Sixteen of these pivots go into each hand exoskeleton, so 1,600 a year.

Each one crosses a finger's knuckle saddle, 12 mm wide, through 2.00 mm holes in both cheeks. Links, and at two of the four places a small gear, turn on it between the cheeks. At the gears the gap between the cheeks is 5.8 mm.

The pin must not turn or creep out, and fitting it must not squeeze the cheeks together, or the links will bind. It is fitted once, on the bench, and never removed. The links are coated aluminium and greased; the unit is wiped with disinfectant.

Worst load: 240 N across the pin at a gear, when a stiff finger joint stalls the drive.

A screw would need a nut and could work loose, so this is a rivet, turned from 304, which resists the disinfectant and is ductile enough to form.

Under the 4 mm head the first 1.2 mm is 2.02 mm thick and knurled, so it grips the near cheek and can't turn. The rest is 1.94 mm and runs free. The tail is drilled 1.2 mm wide, which leaves a thin rim that spins over to 3 mm outside the far cheek with little force. The hollow reaches only 0.4 mm into the cheek, so the loaded length stays solid.

The program draws the pin as turned, before riveting, because a 3 mm tail would not pass the 2 mm holes. The straight 1.94 mm tail stands 1.2 mm past the far cheek and is drilled 1.6 mm deep: the rim's 1.83 mm² x 1.2 mm gives the 2.2 mm³ in the spun tail.

At 240 N the double shear is 240 / (2 x 2.96) = 41 MPa. Bending governs: spread over the 5.8 mm gap it is 240 x 5.8 / 8 = 174 N mm, and on 0.72 mm³ about 240 MPa. Annealed 304 would be marginal, so I call for cold-drawn bar.

The part in FreeCAD (millimetres):

```python
"""Long pin, drawn as turned, with its origin under the head. Its straight tail is spun over when it is fitted."""

import FreeCAD as App
import Part
from FreeCAD import Vector

PIN_D, PIN_PLAY, PIN_GRIP, PIN_SEAT, PIN_HEAD_D, PIN_HEAD_H = 2, 0.06, 0.02, 1.2, 4, 0.8  # hard anodising, 0.03 thick, closes the eyes to a play of 0.03; all but the head
PIN_TAIL_D, PIN_TAIL_H, PIN_HOLLOW_D, PIN_HOLLOW = 3, 0.4, 1.2, 0.4  # the hollow end is spun over outside the far cheek
PIN_STEM = 1.2  # how far the straight tail stands past the far cheek; it holds the metal of the spun one
KNUCKLE_T = 12


def pin_profile(length, stem=None):
    """A rivet: tight and knurled under the head, free along the rest, and spun over at its hollow end. stem: how far that end stands out before."""
    free, tight, head, hollow, tail = (PIN_D - PIN_PLAY) / 2, (PIN_D + PIN_GRIP) / 2, PIN_HEAD_D / 2, PIN_HOLLOW_D / 2, PIN_TAIL_D / 2
    end = -length - (stem or PIN_TAIL_H)
    rim = [(free - 0.1, end), (free, end + 0.1)] if stem else [(tail - 0.2, end), (tail, end + 0.2), (tail, -length), (free, -length)]
    return [(0, PIN_HOLLOW + 0.2 - length), (hollow, PIN_HOLLOW - length), (hollow, end), *rim, (free, -PIN_SEAT - 0.1), (tight, -PIN_SEAT), (tight, 0), (head, 0), (head, PIN_HEAD_H - 0.3),
            (head - 0.3, PIN_HEAD_H), (0.5, PIN_HEAD_H), (0, PIN_HEAD_H - 0.5)]


profile = pin_profile(KNUCKLE_T, PIN_STEM)

points = [Vector(x, 0, z) for x, z in profile]
face = Part.Face(Part.makePolygon(points + points[:1]))
result = face.revolve(Vector(0, 0, 0), Vector(0, 0, 1), 360)
Part.show(result)
```
